Please design the fixed shaft on which both levelling links of a walking toy rock. One link hangs at each side of the gearbox and keeps a foot parallel to the body.

All positions are from the gearbox's middle plane. The case is in two halves that meet at 0, and its outer faces are at 13.6 mm on either side. The walls' bores will be made to suit your diameter and will grip the shaft. Inside the case, a sleeve runs along the shaft from each wall and ends 0.95 mm short of the middle plane. Each link's eye is 6 mm across outside and runs from 24.0 to 28.5 mm; it swings ±4.8° at 1.2 Hz, greased, and needs a wall of at least 1.4 mm round its bore. The shaft must not creep sideways as the links work, and the links are pushed on from its ends.

The worst load is a child's push on a foot, which puts 72 N across the shaft at one eye for a moment. Indoor use; 100,000 a year.

The shaft sticks out at both sides, so bending decides. With 72 N at the middle of the eye, 12.6 mm from the case, the moment is 0.91 N·m. At 3 mm diameter that makes about 345 MPa, close to yield for drawn low-carbon wire. A thicker shaft would help, but a 6 mm eye with a 3.1 mm bore has only 1.45 mm of wall left. I accept 3 mm for a brief push and want it tested for a lasting bend.

Plain wire, 57 mm long when finished, reaches the outer face of both eyes. To stop it creeping, a collar 4.4 mm across and 1.8 mm wide is upset in its middle, where the sleeves of the two case halves shut it in. The collar uses up 2.1 mm of wire, so the blank is cut to about 59 mm. Upsetting needs no turning and leaves the running surface as drawn, under its nickel plating. Both ends have 0.5 mm chamfers, so the links go on easily.

CAD program (OpenSCAD, mm):

```openscad
// Link shaft.

$fn = 96;

link_shaft = [3, 57];
shaft_collar = [0.7, 1.8];
lead_in = 0.5;

module shaft_profile(d, long) {
    r = d / 2;
    high = shaft_collar[0];
    wide = shaft_collar[1];
    half = [
        [r + high, wide / 2],
        [r, wide / 2],
        [r, long / 2 - lead_in],
        [r - lead_in, long / 2],
        [0, long / 2]
    ];
    polygon(concat(
        [for (i = [len(half) - 1 : -1 : 0]) [half[i][0], -half[i][1]]],
        half
    ));
}

rotate_extrude()
    shaft_profile(link_shaft[0], link_shaft[1]);
```
